Design the upper half of the clamp that holds a drone's fixed arm in its hub. Take the arm's axis as datum.

- The arm is a 16 mm tube.
- A 2 mm circuit board lies on your part, its underside 11 mm above the axis. Two M2.5 × 6 screws come down through it, 11.5 mm to each side.
- The lower half begins 0.25 mm below the axis. It is tapped M2.5 at 17.5 mm to each side, 4.5 mm deep. Button-head screws 10 mm long, with 4.7 mm heads, pull the halves together.

At full thrust the tube pushes up with 83 N. The clamp must grip before the halves touch. It works outdoors in dry weather. We need 8,000 a year.

The shape is a constant profile, so it is cut from 4.76 mm aluminium 6061-T6 plate, then drilled and tapped. That thickness leaves 1.1 mm beside an M2.5 thread in the plate's edge. Tightened to 0.2 N m, each of the two clamp screws pulls with about 0.2 / (0.2 × 0.0025) = 400 N, so they press the tube into its seat with 2 × 400 / (16 × 4.76) = 10.5 MPa. The thrust adds at most 83 / (16 × 4.76) = 1.1 MPa. Together that is little beside the aluminium's yield strength of 276 MPa.

The screws also bend the clamp over the tube, where only 3 mm of metal is left, its middle 9.5 mm above the axis. With the seat's pressure spread evenly, the moment there is 400 × (17.5 − 9.5) = 3200 N mm. It strains the metal with 3200 / (4.76 × 3² / 6) = 448 MPa, and the pull across that section adds 400 / (4.76 × 3) = 28 MPa. That is too much, so these two screws must be tightened to only 0.1 N m. This halves the stress to 238 MPa, and their joint pull of 400 N is still well above the thrust's 83 N.

The underside stops 0.25 mm above the axis. With the lower half that leaves a 0.5 mm gap for the screws to draw up.

The ears are 4.5 mm thick. A 10 mm screw then crosses ear and gap, fills the 4.5 mm thread below and stands out 0.5 mm. The block is 29 mm wide, so the 4.7 mm heads just clear its shoulders, and the ears run out to 20.5 mm to carry them. The ear holes are 2.7 mm, for free passage.

The board's screws reach 4 mm into the top edge, where the thread is 5 mm deep. The drilled hole still stays 3.5 mm from the tube's seat.

The part in build123d (millimetres):

```python
"""Upper clamp."""

from functools import cache
from build123d import *

m25_clear = 2.7
tube_d = 16
pinch = 0.5
BASE = (Align.CENTER, Align.CENTER, Align.MIN)
hub_gap = 22
clamp_y = 11.5
clamp_w, clamp_t, clamp_ear, clamp_ear_t, pinch_y = 29, 4.76, 20.5, 4.5, 17.5
blind_thread, blind_drill = 5, 6.5  # M2.5


def outline(points, plane=Plane.XY, r=0):
    """A sketch through the points, drawn anticlockwise, with corners of radius r."""
    area = sum(a[0] * b[1] - b[0] * a[1] for a, b in zip(points, points[1:] + points[:1]))
    with BuildSketch(plane) as sketch:
        with BuildLine():
            Polyline(*(points if area > 0 else points[::-1]), close=True)
        make_face()
        if r:
            fillet(sketch.vertices(), r)
    return sketch.sketch


def flipped(points, sx, sy):
    return [(sx * x, sy * y) for x, y in points]


def tapped_pair(edge, x):
    """Two blind M2.5 holes in the edge of a plate at Y = edge."""
    with BuildPart(mode=Mode.PRIVATE) as holes:
        with Locations(Plane.XZ.offset(-edge)), Locations((x, 0), (-x, 0)):
            Cylinder(1.25, blind_thread, align=BASE)
            Cylinder(1.025, blind_drill - 0.3, align=BASE)
    return holes.part


def half_clamp(hole_d):
    """The tube's axis is Z and Y points up; the circuit board lies on the face at Y = 11."""
    with BuildPart() as clamp:
        side = [(clamp_ear, pinch / 2), (clamp_ear, pinch / 2 + clamp_ear_t), (clamp_w / 2, pinch / 2 + clamp_ear_t), (clamp_w / 2, hub_gap / 2)]
        extrude(outline(side + flipped(side[::-1], -1, 1), r=0.6), clamp_t / 2, both=True)
        Hole(tube_d / 2)
        with Locations(Plane.XZ), Locations((pinch_y, 0), (-pinch_y, 0)):
            Hole(hole_d / 2)
        add(tapped_pair(hub_gap / 2, clamp_y), mode=Mode.SUBTRACT)
    return clamp.part


@cache
def make_upper_clamp():
    return half_clamp(m25_clear)


result = make_upper_clamp()
```
